Halfway down each sloping side of an outdoor roller awning, this piece joins two guides whose ends stand 54 mm apart in line, and holds one end of a cross tube; 8,000 are needed a year, half for each hand. Depths run inboard from the guides' outer face: the guides are 45 mm wide and 25 mm deep, with a cavity 39 mm wide from 1.5 to 13 mm, a 4.2 mm hole into it 22 mm from the end, a groove 8 × 1.5 mm along each edge at 12.5 mm (this piece carries on only the one away from the tube), and a track with a 31 mm mouth, in which a wheel passes with a 30 mm tread and a 36 mm flange at 19.6 to 21.6 mm. The tube's axis lies 64 mm below the track's middle, and the tube arrives from below with its end plug already fitted: the plug has a 36.6 mm round body with flats 24 mm apart, a flange face at 2 mm with screw holes 20 mm either side of the axis, and the tube starts at 9.5 mm, with 37 N of wind pulling it away from the track.

The piece continues the track with its lips in line, joins two guides and offers a seat for the tube. That is too much shape for a cut section, so it is die-cast in A380 and powder coated.

A 45 mm tongue at each end, 38.4 mm wide, enters a guide's cavity and takes one blind rivet through a 2.5 mm web. The channel is cored from the inboard side down to a 3 mm outer wall. Its lips are undercut and can't be cast, so a T-slot cutter mills a 37.5 mm wide space behind them, 0.75 mm clear of the flange on each side.

The tube's lug is a fork, open downward, with a 24.8 mm slot for the plug's flats. The finished tube slides in with the flange on one side and the tube on the other. The lug is 6.5 mm thick, which gives its two M4 threads 1.6 diameters and leaves 1 mm to the tube. The piece is symmetric about its middle, so one die serves both hands.

The part in CadQuery (millimetres):

```python
"""Coupler."""

import math
import cadquery as cq

COUPLER_L = 54
GUIDE_W, GUIDE_D = 45, 25
GUIDE_SKIN = 1.5
CAVITY_TOP = 13
TRACK_FLOOR = CAVITY_TOP + GUIDE_SKIN
LIP_Z = 22.5
TRACK_GAP = 31
BAND_W, BAND_DEPTH = 8, 1.5  # shallow groove along the front face
DRAFT, CORE_DRAFT, POCKET_DRAFT = 1, 2, 4
PARTING = 8
WALL = 3
TONGUE_L, TONGUE_W, TONGUE_Z = 45, 38.4, 2.2
TONGUE_WEB, BAY_W, BAY_PITCH = 2.5, 8, 11.6  # three bays between four ribs
RIVET_AT = 22  # from a guide's end, inside the track
HEAD_ROOM = 37.5  # milled behind the lips
LUG_W, LUG_Z, LUG_TOP, PRONG_L = 50, 2, 8.5, 12
FORK_PLAY = 0.8
COUPLER_DROP = 64
PLUG_PLAY = 0.2
TUBE_D, TUBE_T = 40, 1.5
PLUG_D = TUBE_D - 2 * TUBE_T - 2 * PLUG_PLAY
PLUG_FLATS = 24
FLANGE_PITCH = 40
RIVET_HOLE = 4.2


def drafted(outline, start, end, angle=DRAFT, edge=0):
    """A sketch at its true size at z = start, drawn to z = end with its sides leaning in and its far edge rounded."""
    body = cq.Workplane(origin=(0, 0, start)).placeSketch(outline).extrude(end - start, taper=angle)
    if edge:
        body = body.faces(">Z" if end > start else "<Z").edges().fillet(edge)
    return body


def parted(outline, low, high, angle=DRAFT):
    """The same, both ways from the die's parting."""
    return drafted(outline, PARTING, low, angle).union(drafted(outline, PARTING, high, angle))


def tongue():
    """Enters a guide's cavity along y; ribbed behind, with the rivet's blind end in the middle bay"""
    outline = cq.Sketch().rect(TONGUE_W, TONGUE_L + 2).vertices(">Y").chamfer(2).reset()
    body = parted(outline, TONGUE_Z, CAVITY_TOP).translate((0, (TONGUE_L - 2) / 2, 0))
    bay = cq.Sketch().rect(BAY_W, TONGUE_L - WALL).vertices().fillet(3).reset()
    pocket = drafted(bay, TONGUE_Z, CAVITY_TOP - TONGUE_WEB, POCKET_DRAFT, 1)
    for x in (-BAY_PITCH, 0, BAY_PITCH):
        body = body.cut(pocket.translate((x, 0.5 + (TONGUE_L - WALL) / 2, 0)))
    return body


def fork_slot(end):
    """The room for the plug between the prongs, widening from the parting to z = end."""
    height = PARTING - end
    growth = abs(height) * math.tan(math.radians(CORE_DRAFT))
    plane = cq.Workplane(origin=(0, 0, end))
    throat = (
        plane.circle((PLUG_D + FORK_PLAY) / 2 + growth)
        .extrude(height, taper=CORE_DRAFT)
        .union(plane.center(0, -PLUG_D / 2).rect(PLUG_D, PLUG_D).extrude(height))
    )
    return (
        cq.Workplane(origin=(0, 0, end))
        .rect(PLUG_FLATS + FORK_PLAY + 2 * growth, 2 * PLUG_D)
        .extrude(height, taper=CORE_DRAFT)
        .intersect(throat)
    )


def lug(drop):
    """The fork that takes a cross tube's plug, about the tube's axis."""
    reach = drop - GUIDE_W / 2 + 1.5
    outline = cq.Sketch().rect(LUG_W, reach + PRONG_L).vertices("<Y").fillet(9).reset()
    lower, upper = (
        drafted(outline, PARTING, end, CORE_DRAFT)
        .translate((0, (reach - PRONG_L) / 2, 0))
        .cut(fork_slot(end))
        for end in (LUG_Z, LUG_TOP)
    )
    return lower.union(upper)


def coupler_band(width, short):
    return cq.Sketch().rect(COUPLER_L - 2 * short, width)


# A piece of track as cast: a closed outer face, two walls, a tongue at each end and a lug.
body = parted(coupler_band(GUIDE_W, 0), 0, GUIDE_D)
for side in (1, -1):
    body = body.union(
        tongue().translate((0, COUPLER_L / 2, 0)).rotate((0, 0, 0), (0, 0, 1), side * 90)
    )
body = body.union(lug(COUPLER_DROP).translate((0, -COUPLER_DROP, 0)))
body = body.edges(cq.selectors.NearestToPointSelector((0, -GUIDE_W / 2, LUG_TOP))).fillet(1.5)
body = body.cut(drafted(coupler_band(TRACK_GAP, -2), GUIDE_D, TRACK_FLOOR, CORE_DRAFT))
pocket = coupler_band(TRACK_GAP - 1, WALL + 1).vertices().fillet(3).reset()
body = body.cut(drafted(pocket, TRACK_FLOOR, WALL, CORE_DRAFT, 1.5))

head_room = (
    cq.Workplane(origin=(0, 0, TRACK_FLOOR))
    .rect(COUPLER_L + 4, HEAD_ROOM)
    .extrude(LIP_Z - TRACK_FLOOR)
)
front = (
    cq.Workplane(origin=(0, GUIDE_W / 2, (GUIDE_D - BAND_W) / 2))
    .rect(COUPLER_L + 4, 2 * BAND_DEPTH)
    .extrude(BAND_W)
)
body = body.cut(head_room).cut(front)

top = cq.Workplane(origin=(0, 0, GUIDE_D))
rivet_x = COUPLER_L / 2 + RIVET_AT
result = (
    body.copyWorkplane(top)
    .pushPoints([(-rivet_x, 0), (rivet_x, 0)])
    .hole(RIVET_HOLE)
    .copyWorkplane(top)
    .pushPoints([(-FLANGE_PITCH / 2, -COUPLER_DROP), (FLANGE_PITCH / 2, -COUPLER_DROP)])
    .hole(4)
)
```
